Each side wall of a pool robot's debris basket is a plastic lattice moulded straight onto a filter sheet that lies on the mould's core, and this is that sheet: it must hold back particles of 200 µm and carry 5 kPa when blocked. From the lower rear corner of the first window, x forward and z up, windows span x 0 to 30 and 38 to 68 in two rows, z 0 to 36 and 44 to 80. A third row starts at z 88 and has a further window at x 76 to 95; its top edge falls evenly from z 121 at x 0 to z 106 at x 95. All bars between windows are 8 mm wide. The basket is rinsed often, in chlorinated water, and 40,000 sheets a year are needed.

Seven separate panes would mean seven pieces to place in the mould, so one sheet covers the whole wall. It is woven polyester of 180 µm, 0.5 mm thick, which sheds dirt when rinsed. A blocked 30 × 36 mm window carries only 30 × 36 × 0.005 = 5.4 N, so the cloth needs no support beyond the bars.

The outline follows the windows in an L with a sloping top, and runs 3 to 4 mm past them, which gives the plastic an edge to hold.

Under the inner bars plastic laid on one face of the cloth could peel off. I cut slots 4 mm wide along the middle of those bars, two upright and four level. The plastic flows through them to the core and grips the threads at their cut edges, with 2 mm of cloth still held on each side. It ends flush with the cloth and has no head behind it, but at work the water flows out of the basket and presses the cloth onto the bars. A hose held outside to rinse it pushes the cloth off them, and then only the plastic's grip holds: the first mouldings must be hosed this way to see whether it does. The level slots stop short of the upright ones, so the sheet stays in one piece for handling. Flat shape and volume suit a steel-rule die.

The part in FreeCAD (millimetres):

```python
"""Side mesh, lying flat: x is forward, y is up the wall and z is the thickness.

The origin is the robot's: the first window's lower rear corner is at x 22, y 38.
filter_z gives the height of the basket's sloping rim, 15 mm above the top edge of the upper windows.
"""

import math
import FreeCAD as App
import Part
from FreeCAD import Vector

FILTER_Z = 177.5
FILTER_SLOPE = 9
MESH_T = 0.5
BAR_W = 8


def tan(degrees):
    return math.tan(math.radians(degrees))


def rect(x0, x1, y0, y1, r):
    return [(x0, y0, r), (x1, y0, r), (x1, y1, r), (x0, y1, r)]


def outline(corners):
    """A closed wire through corners (x, y, radius)."""
    points = [Vector(x, y, 0) for x, y, r in corners]
    bends = []
    for k, (x, y, r) in enumerate(corners):
        tip = points[k]
        a = (tip - points[k - 1]).normalize()
        b = (points[(k + 1) % len(points)] - tip).normalize()
        turn = math.atan2(a.cross(b).z, a.dot(b))
        inward = (b - a).normalize()
        reach = r * math.tan(abs(turn) / 2)
        bends.append((tip - a * reach, tip + inward * (r * (1 / math.cos(turn / 2) - 1)), tip + b * reach))
    edges = []
    for bend, following in zip(bends, bends[1:] + bends[:1]):
        edges.append(Part.Arc(*bend).toShape())
        edges.append(Part.LineSegment(bend[2], following[0]).toShape())
    return Part.Wire(edges)


def filter_z(x):
    return FILTER_Z - x * tan(FILTER_SLOPE)


def raked(x0, x1, low, down, r):
    """An opening from the height low up to down under the basket's rim."""
    return [(x0, low, r), (x1, low, r), (x1, filter_z(x1) - down, r), (x0, filter_z(x0) - down, r)]


RAILS = (34, 78, 122, 166)
SIDE_BARS = (18, 56, 94, 121)
SLOT_W = 4
SIDE_MESH = [(SIDE_BARS[0] + 1, RAILS[0], 2), (SIDE_BARS[2] - 1, RAILS[0], 2), (SIDE_BARS[2] - 1, RAILS[2], 2), *raked(SIDE_BARS[0] + 1, SIDE_BARS[3] - 1, RAILS[2], 11, 2)[1:]]
SIDE_SLOTS = ([raked(x - SLOT_W / 2, x + SLOT_W / 2, z + BAR_W / 2, 15, 1) for x, z in zip(SIDE_BARS[1:3], RAILS[::2])]
              + [rect(x0 + 5, x1 - 5, z - SLOT_W / 2, z + SLOT_W / 2, 1) for x0, x1 in zip(SIDE_BARS[:2], SIDE_BARS[1:3]) for z in RAILS[1:3]])

thickness = Vector(0, 0, MESH_T)
cloth = Part.Face(outline(SIDE_MESH)).extrude(thickness)
slots = [Part.Face(outline(slot)).extrude(thickness) for slot in SIDE_SLOTS]

result = cloth.cut(slots)
Part.show(result)
```
